The control board of a small toy hovercraft needs something between it and the hull. The board is 30 mm square and 0.8 mm thick, weighs about 4 g with its parts, and has components and solder tails on its underside, outside the middle. It sits centred over a foam pedestal whose top is 16 mm square, with its edges rounded to 0.8 mm.

Between the pedestal and the deck above, the board with its plugs and leads leaves 2.1 mm of height. Your part has to hold the board level, take up vibration from fans at 36,000 rpm, and keep hold in a crash, when the board pulls sideways with about 12 N. The air is damp. Assembly is by hand, with no waiting time. 30,000 a year.

Double-sided foam tape fastens and cushions in one step and needs no curing, so the pad is simply a piece of it, cut on a steel-rule die.

Rounding leaves the pedestal a flat top of 14.4 mm. A pad 14 mm square uses nearly all of it without hanging over the round edge, where it would start to peel, and it stays in the middle of the board, away from the solder tails. Its corners have a radius of 1.5 mm for the same reason.

That gives about 194 mm² of adhesive, so 12 N in a crash comes to 0.06 MPa of shear, to be confirmed on the foam. The thickness is 2 mm, which uses the height available and gives the fans' vibration the most foam to pass through.

CAD program (build123d, mm):

```python
"""Board pad."""

from build123d import *

INNER_R = 1.5
PAD_W, PAD_T = 14, 2

with BuildPart() as pad:
    with BuildSketch():
        RectangleRounded(PAD_W, PAD_W, INNER_R)
    extrude(amount=PAD_T)

result = pad.part
```
